A truck's hood swings up 66 degrees for service. Under its roof, on each side, a rib has to join three things: the roof sheet, the hinge and a gas spring. Each truck has two, 240 a year.

From the hinge axis, hood shut: the roof's underside is 9 above, level to 235 ahead, then falls 19 over the next 205. The roof is 2 mm aluminium 5052 and must be stiffened to about 340 ahead. The hinge screw has a 10 mm shoulder; a boss of 16 will be welded on the rib's outer face to lengthen its bearing. The fixed rear cover begins 11 behind the axis.

The gas spring's head is 271 ahead and 61 below, on an M8 screw. It pushes forward with 200 N, always within 12 degrees of the roof's level part, 9.5 mm outboard of the rib's outer face. People lift the hood by hand, so weight counts.

Since the roof is 5052 sheet, I make the rib of the same alloy and weld it on. It is flat, laser cut and 5 mm thick.

The upper edge copies the roof's underside, level and then sloping, to 341 ahead, so the weld runs on close contact and the sheet gets a stiff back. The lower edge stays shallow near the hinge and drops only where the gas spring needs it, which saves weight.

The spring pushes off centre. From its line to the middle of the rib is 12 mm, so 200 N bends the plate sideways with 2.4 N m. The spring lies nearly along the rib, so this bends the upright section through the 8 mm hole. About 73 mm of height remains there, and the stress is only 8 MPa.

At the hinge the rib ends 8.5 behind the axis, 2.5 short of the rear cover. The bore is 10.05 and is reamed together with the boss after welding, so that both run on the screw's shoulder.

The model, in FreeCAD:

```python
"""Hood rib, placed as on the truck with the hood shut: x runs to the rear, z up from the floor.
The hinge axis is at HINGE, not at the origin."""

import math

import FreeCAD as App
import Part
from FreeCAD import Vector

BOND = 0.1  # gap between rib and roof at the weld
COVER_T = 2
TOP_Z = 617
HINGE = (-59, 606)
CROWN_X = -499
CROWN_Z = 598
CREASE_X = -294
RIB_T = 5
HINGE_D = 10
HINGE_BORE = HINGE_D + 0.05
STAY_HEAD = (-330, 545)


def outline(*points):
    """Draws a polygon on the rib's -y side; a third number rounds that corner."""
    corners = [Vector(p[0], -RIB_T / 2, p[1]) for p in points]
    bends = []  # the points where each corner begins and ends, with the arc's middle between them
    for i, (x, z, *radius) in enumerate(points):
        corner = corners[i]
        if not radius:
            bends.append([corner])
            continue
        r = radius[0]
        back = (corners[i - 1] - corner).normalize()
        ahead = (corners[(i + 1) % len(corners)] - corner).normalize()
        half = back.getAngle(ahead) / 2
        start = corner + back * (r / math.tan(half))
        middle = corner + (back + ahead).normalize() * (r / math.sin(half) - r)
        end = corner + ahead * (r / math.tan(half))
        bends.append([start, middle, end])
    edges = []
    for bend, following in zip(bends, bends[1:] + bends[:1]):
        if len(bend) == 3:
            edges.append(Part.Arc(*bend).toShape())
        edges.append(Part.LineSegment(bend[-1], following[0]).toShape())
    return Part.Face(Part.Wire(edges))


def holes(d, *points):
    return [Part.makeCylinder(d / 2, RIB_T + 2, Vector(x, -RIB_T / 2 - 1, z), Vector(0, 1, 0)) for x, z in points]


roof_z = lambda x: TOP_Z + (CROWN_Z - TOP_Z) * max(CREASE_X - x, 0) / (CREASE_X - CROWN_X)

under = lambda x: (x, roof_z(x) - COVER_T - BOND)
profile = outline(under(HINGE[0]), under(CREASE_X), under(-400), (-400, 590, 6), (STAY_HEAD[0] - 14, STAY_HEAD[1] - 14, 12), (STAY_HEAD[0] + 12, STAY_HEAD[1] - 14, 12),
                  (-260, 582, 30), (-135, 599, 30), (HINGE[0] + 8.5, HINGE[1] - 9, 7), (HINGE[0] + 8.5, HINGE[1] + 8.5, 7))
part = profile.extrude(Vector(0, RIB_T, 0))
part = part.cut(holes(HINGE_BORE, HINGE) + holes(8, STAY_HEAD))

result = part
Part.show(result)
```
